This cover closes the front of a driverless truck's body and is what buyers see first; it comes off forwards for service. Sizes run from the centre line, the floor and the rear wall's front face. Side walls reach out to x ±380, their front edges running from 318 mm ahead at 342 high, past 220 ahead at 720, back to the wall at 930. A lower cover ends at 314.5 high out to x ±267 and rises from there to 342 at x ±380. A control console fills x ±197 at 862 high, widening to ±233 at 968; on top its sides spread from ±233 at 318 ahead to ±295 at the wall. Posts stand at x 300 to 340, up to 60 ahead. Inside, the steered motor reaches 350 ahead up to 640 high. Each shoulder takes a 22 mm stop button at x 356, 114 ahead, and each front corner a light bar, 206 x 40 mm, centred at x 332 and 714 high, with two M4 screws 180 mm apart and its lead midway. Four steel brackets, glued inside the cover's sides at 465 and 730 high and screwed to the rear wall, hold it. Indoor use, 200 a year.

A bowed, faceted cover of this size at 200 a year suits vacuum forming: the tool is cheap, and ABS takes paint and knocks. The sheet is 3.5 mm as formed.

It is pulled nose up, about 430 mm deep, so the sides have 1.1° of draft and the outer edges are rounded, which lessens the sheet's thinning there. How thin the corners become is to be tried on the first parts.

The sunk lower band keeps this draft, as its upper edge lies level at 415 high along the sides. An edge that climbed toward the wall, to 438 high, would leave an undercut of about 2.4 mm behind the corner. At its rear end the band steps outward, which the pull allows.

The nose stands about 434 mm ahead of the wall. The middle is sunk, yet its inside still clears the motor.

A router then trims the edges, with 1.5 mm gaps to the side walls and the lower cover, and opens the top for console and posts. The posts' cut-outs are open toward the wall, so the hood slides off forwards past them. The same jig drills the 22.3 mm button holes and, for each light bar, two screw holes and one for its lead.

The model, in CadQuery:

```python
"""Hood. x = 0 is the centre line and z = 0 the floor; ahead is -y, and the rear wall's front face lies at y = -242."""

import math
import cadquery as cq

BACK_Y = -242  # front face of the rear wall
SEAM_Y = -560  # where lower cover and side wall meet
SIDE_TOP = 930
SIDE_EDGE = [(SEAM_Y, 342), (-475, 364, 8), (-462, 720, 2000), (-443, 916, 28), (-355, 928, 300), (BACK_Y, SIDE_TOP)]  # the side wall's edge under the hood
GAP = 1.5  # between covers
POST_X = 320
POST_W = 40
HOOD_T = 3.5
HOOD_X, DRAFT = 376.5, 1.1  # half width at the corner, and the draft behind it
HOOD_LEVELS = [(280, -671, 263, -628, -556, 0), (378, -671, 263, -628, -556, 22), (392, -676, 265, -632.4, -561.4, 22), (402, -676.2, 266.5, -632.4, -561.5, 22), (1030, -572, 333, -529, -500.1, 0)]
HOOD_CREASE_R, HOOD_CORNER_R, HOOD_EDGE_R = 24, 16, 12
HOOD_TOP = [(0, -550, 967), (300, -550, 967), (0, BACK_Y, 1006)]
SHOULDER = [(380, -430, 951), (380, BACK_Y, 960), (335, BACK_Y, 1001)]
SHOULDER_CORNER = [(300, -548, 969), (380, -516, 932), (380, -450, 949)]
HOOD_HEM = [(0, 316), (267, 316, 40), (390, 346)]  # lower edge, seen from the front
SCOOP, SCOOP_DEPTH = [(-620, 300), (-540, 300), (-490, 415), (-620, 415)], 3  # the sunk lower band runs round the corner, and out on the side; its upper edge is level, so that the hood leaves the tool
RECESS = [(0, 632), (115, 632, 34), (190, 920)]  # rim of the sunk centre, seen from the front
RECESS_FLOOR, BADGE_FIELD = [(590, -635.4), (930, -579)], [(590, -616), (930, -608.4)]  # height, y on the centre line
RECESS_R, BADGE_R = 1050, 1400  # the flatter badge field meets the floor in an arched crease
NOTCH = [(0, 860), (199, 860, 26), (253, 1020)]  # opening for the console
DECK_OPENING = [(234, -560), (284, -304, 8)]
STOP_AT = (356, -356)  # shoulder stop buttons, x and y
LIGHT_BAR_AT, LIGHT_BAR_LEAN, LIGHT_BAR_PITCH = (332, 714), 0.055, 180
BUTTON_HOLE = 22.3
X, Y, Z = cq.Vector(1, 0, 0), cq.Vector(0, 1, 0), cq.Vector(0, 0, 1)
SIDES = (1, -1)
CLEAR = {3: 3.4, 4: 4.5, 5: 5.5, 6: 6.6, 8: 9, 10: 11, 12: 13.5}


def plan(z):
    return cq.Plane.named("XY", (0, 0, z))


def flank(s, draft):
    """Sketch plane along a side of the hood, with u = y and v = z."""
    turn = math.radians(draft)
    along = cq.Vector(-math.sin(turn), math.cos(turn), 0)
    return cq.Plane(cq.Vector(s * HOOD_X, SEAM_Y, 0) - along * SEAM_Y, along, cq.Vector(math.cos(turn), math.sin(turn), 0))


def front(y):
    """Sketch plane with u = x and v = z, facing the hood end."""
    return cq.Plane.named("XZ", (0, y, 0))


def offset(plane, by):
    return cq.Plane(plane.origin + plane.zDir * by, plane.xDir, plane.zDir)


def corner(before, at, after):
    """Start, middle and end of the arc that rounds a corner."""
    p = cq.Vector(at[:2])
    if len(at) < 3:
        return [p]
    a, b = (cq.Vector(before[:2]) - p).normalized(), (cq.Vector(after[:2]) - p).normalized()
    half = math.acos(a.dot(b)) / 2
    return [p + a * (at[2] / math.tan(half)), p + (a + b).normalized() * (at[2] / math.sin(half) - at[2]), p + b * (at[2] / math.tan(half))]


def outline(points, plane):
    """Lines and arcs through the corners."""
    turning = sum(a[0] * b[1] - a[1] * b[0] for a, b in zip(points, [*points[1:], points[0]]))
    points = points if turning > 0 else points[::-1]
    n = len(points)
    turns = [corner(points[k - 1], p, points[(k + 1) % n]) for k, p in enumerate(points)]
    edges = []
    for k, turn in enumerate(turns):
        if len(turn) == 3:
            edges.append(cq.Edge.makeThreePointArc(*turn))
        if (turn[-1] - turns[(k + 1) % n][0]).Length > 1e-6:
            edges.append(cq.Edge.makeLine(turn[-1], turns[(k + 1) % n][0]))
    return cq.Wire.assembleEdges(edges).moved(cq.Location(plane))


def both(half):
    """A symmetric outline from its half; sharp points on the centre line drop out."""
    own = [p for p in half if p[0] or len(p) == 3]
    return own + [(-p[0], *p[1:]) for p in own[::-1] if p[0]]


def inset(points, by, closed=True):
    """The same corners moved to the left of their direction of travel, with concentric radii."""
    moved, n = [], len(points)
    for k, p in enumerate(points):
        a = cq.Vector(p[:2]) - cq.Vector(points[k - 1][:2])
        b = cq.Vector(points[(k + 1) % n][:2]) - cq.Vector(p[:2])
        a, b = (b if k == 0 and not closed else a).normalized(), (a if k == n - 1 and not closed else b).normalized()
        q = cq.Vector(p[:2]) + Z.cross(a + b) * (by / (1 + a.dot(b)))
        moved.append((q.x, q.y, *(r - math.copysign(1, a.cross(b).z) * by for r in p[2:])))
    return moved


def facet(points):
    """The plane through three points, facing up."""
    a, b, c = (cq.Vector(p) for p in points)
    normal = (b - a).cross(c - a)
    return cq.Plane(a, b - a, normal if normal.z > 0 else normal * -1)


def meet(plane, point, along):
    point = cq.Vector(point)
    return point + along * ((plane.origin - point).dot(plane.zDir) / along.dot(plane.zDir))


def flip(v, s):
    v = cq.Vector(v)
    return cq.Vector(s * v.x, v.y, v.z)


def at(point, axis, x_dir=X):
    """A place whose z runs along axis."""
    axis = axis.normalized()
    return cq.Plane(point, x_dir - axis * x_dir.dot(axis), axis)


def pad(points, plane, depth):
    return cq.Workplane(plane).newObject([outline(points, plane)]).toPending().extrude(depth)


def hood_x(y):
    return HOOD_X + (y - SEAM_Y) * math.tan(math.radians(DRAFT))


HOOD_FACET = facet([(*HOOD_LEVELS[-2][2:4], HOOD_LEVELS[-2][0]), (hood_x(HOOD_LEVELS[-2][4]), HOOD_LEVELS[-2][4], HOOD_LEVELS[-2][0] + HOOD_LEVELS[-2][5]), (*HOOD_LEVELS[-1][2:4], HOOD_LEVELS[-1][0])])
LIGHT_BAR_UP = meet(HOOD_FACET, HOOD_FACET.origin + cq.Vector(LIGHT_BAR_LEAN, 0, 1), Y) - HOOD_FACET.origin
LIGHT_BARS = [at(flip(meet(HOOD_FACET, (LIGHT_BAR_AT[0], 0, LIGHT_BAR_AT[1]), Y), s), flip(HOOD_FACET.zDir, s), flip(LIGHT_BAR_UP, s)) for s in SIDES]
STOPS = [at(flip(meet(facet(SHOULDER), STOP_AT, Z), s), flip(facet(SHOULDER).zDir, s)) for s in SIDES]
LIGHT_BAR_SCREWS = [(s * LIGHT_BAR_PITCH / 2, 0) for s in SIDES]
HOOD_HEM_CUT = both([(0, 270), (HOOD_HEM[-1][0], 270), *HOOD_HEM[::-1]])
HOOD_SIDE_CUT = [*inset([(SEAM_Y, 270), (*SIDE_EDGE[0], 3), *SIDE_EDGE[1:-1], (BACK_Y + 20, SIDE_TOP)], GAP, False), (BACK_Y + 20, 270)]
HOOD_SIDES = [flank(s, s * DRAFT) for s in SIDES]
HOOD_TOP_CUT = both([(0, DECK_OPENING[0][1]), *DECK_OPENING, (POST_X + POST_W / 2 + 2, DECK_OPENING[1][1], 6), (POST_X + POST_W / 2 + 2, BACK_Y + 20), (0, BACK_Y + 20)])


def bowed(z, nose, crease, corner_at, back, wall, rise=0):
    """A level of the hood: a bowed front, two slanted facets that may rise outward, and straight sides."""
    flare = corner_at[0] + (back - corner_at[1]) * math.tan(math.radians(DRAFT))
    profile = (
        cq.Workplane("XY")
        .moveTo(-crease[0], crease[1])
        .threePointArc((0, nose), crease)
        .lineTo(*corner_at)
        .lineTo(flare, back)
        .lineTo(-flare, back)
        .lineTo(-corner_at[0], corner_at[1])
        .close()
    )
    level = cq.Face.makeFromWires(profile.val())
    for y, r in ((corner_at[1], HOOD_CORNER_R), (crease[1], HOOD_CREASE_R)):
        level = level.fillet2D(r, [v for v in level.Vertices() if abs(v.Y - y) < 0.001])
    centre = cq.Vector(0, (nose + back) / 2, 0)

    def bearing(edge):
        p = edge.positionAt(0.5)
        return math.atan2(p.x + 1, centre.y - p.y) % math.tau

    edges = []
    for edge in sorted(level.Edges(), key=bearing):
        way = math.copysign(1, (edge.positionAt(0.5) - centre).cross(edge.tangentAt(0.5)).z)
        spots = []
        for t in (0, 0.5, 1):
            p = edge.positionAt(t)
            lift = rise * max(abs(p.x) - crease[0], 0) / (corner_at[0] - crease[0])
            p = p + Z.cross(edge.tangentAt(t)) * (way * wall) + Z * (z + lift)
            if p.y > back - wall - 0.1:
                p = cq.Vector(math.copysign(flare - wall, p.x), back, p.z)
            spots.append(p)
        spots = spots[::int(way)]
        edges.append(cq.Edge.makeLine(spots[0], spots[2]) if edge.geomType() == "LINE" else cq.Edge.makeThreePointArc(*spots))
    return cq.Wire.assembleEdges(edges)


def crowned(levels, radius, wall, half=330):
    """All that lies behind a bowed front."""
    wires = []
    for z, y in levels:
        edge = y + radius - math.sqrt((radius - wall) ** 2 - half ** 2)
        level = cq.Workplane(plan(z)).moveTo(-half, edge).threePointArc((0, y + wall), (half, edge)).lineTo(half, 0).lineTo(-half, 0).close()
        wires.append(level.val())
    return cq.Workplane(obj=cq.Solid.makeLoft(wires, True))


def funnel(narrow, wide):
    return cq.Solid.makeLoft([narrow, wide], True)


def edges_on(part, planes, wall):
    return [e for e in part.edges().vals() if any(all(abs((e.positionAt(t) - p.origin).dot(p.zDir) + wall) < 0.01 for t in (0, 0.5, 1)) for p in planes)]


def distance(shape, point):
    return shape.distance(cq.Vertex.makeVertex(*cq.Vector(point).toTuple()))


def hood_body(wall=0):
    """The hood's outside, or with a wall its inside; it runs on past the trimmed edges."""
    back = BACK_Y + 30
    tops = [facet(HOOD_TOP), *(facet([flip(p, s) for p in points]) for points in (SHOULDER, SHOULDER_CORNER) for s in SIDES)]

    lean = cq.Plane(cq.Vector(0, -630, RECESS[0][1]), X, cq.Vector(0, -1, 0.19))
    rim = both([(p[0], p[1] - RECESS[0][1], *p[2:]) for p in RECESS])
    recess = cq.Workplane(obj=funnel(*(outline(inset(rim, -1.2 * d - 1.56 * wall), offset(lean, d)) for d in (-24 - wall, 20))))
    recess = recess.cut(crowned(RECESS_FLOOR, RECESS_R, wall).intersect(crowned(BADGE_FIELD, BADGE_R, wall, 320)))

    lean = cq.Plane(cq.Vector(0, -578, NOTCH[0][1]), X, cq.Vector(0, -1, 0.22))
    rim = both([(NOTCH[1][0] + 19, 22, 30), (NOTCH[2][0] + 13, 190)])
    bevel = funnel(*(outline(inset(rim, -1.6 * d - 1.89 * wall), offset(lean, d)) for d in (-16 - wall, 30)))

    body = cq.Workplane(obj=cq.Solid.makeLoft([bowed(z, nose, (x, y), (hood_x(corner_y), corner_y), back + 2 * wall, wall, rise) for z, nose, x, y, corner_y, rise in HOOD_LEVELS], True))
    for top in tops:
        body = body.cut(cq.Workplane(offset(top, -wall)).box(2000, 2000, 500, centered=(True, True, False)))
    body = body.newObject([e for e in edges_on(body, tops, wall) if e.positionAt(0.5).y < back - 1]).fillet(HOOD_EDGE_R - wall)

    body = body.cut(recess)
    known = cq.Compound.makeCompound(body.edges().vals() + bevel.Edges())
    body = body.cut(bevel)
    # middles of the edges where the bevel leaves the hood, beside the recess
    lip = [p for p in (e.positionAt(0.5) for e in body.edges().vals()) if abs(p.x) > RECESS[-1][0] - 5 and distance(known, p) > 0.01]

    face = min(body.faces().vals(), key=lambda f: distance(f, (0, HOOD_LEVELS[0][1], RECESS[0][1] - 100)))
    recess_rim = [e for e in face.Edges() if RECESS_FLOOR[0][0] < e.positionAt(0.5).z < NOTCH[0][1] and abs(e.positionAt(0.5).x) < NOTCH[1][0]]
    body = body.newObject(recess_rim).fillet(8 - wall)
    edges = body.edges().vals()
    body = body.newObject([min(edges, key=lambda e: distance(e, p)) for p in lip]).fillet(8 - wall)

    for s in SIDES:
        plane = flank(s, -s * DRAFT)
        body = body.cut(funnel(*(outline(inset(SCOOP, -3 * d - 3.16 * wall), offset(plane, s * d)) for d in (-SCOOP_DEPTH - wall, 2))))
    return body


outside, inside = hood_body(), hood_body(HOOD_T)
room = cq.Workplane("XY", origin=(-500, -800, HOOD_HEM[0][1] - 5)).box(1000, BACK_Y - 1 + 800, 800, centered=False)
hood = outside.intersect(room).cut(inside)
hood = hood.cut(pad(HOOD_HEM_CUT, front(0), 800))
for plane in HOOD_SIDES:
    hood = hood.cut(pad(HOOD_SIDE_CUT, offset(plane, -60), 120))
hood = hood.cut(pad(both(NOTCH), front(-520), 200))
hood = hood.cut(pad(HOOD_TOP_CUT, plan(958), 100))
for bar, stop in zip(LIGHT_BARS, STOPS):
    hood = hood.cut(cq.Workplane(offset(bar, 2)).pushPoints(LIGHT_BAR_SCREWS).circle(CLEAR[4] / 2).extrude(-10))
    hood = hood.cut(cq.Workplane(offset(bar, 2)).circle(10 / 2).extrude(-10))
    hood = hood.cut(cq.Workplane(offset(stop, 2)).circle(BUTTON_HOLE / 2).extrude(-10))

result = hood
```
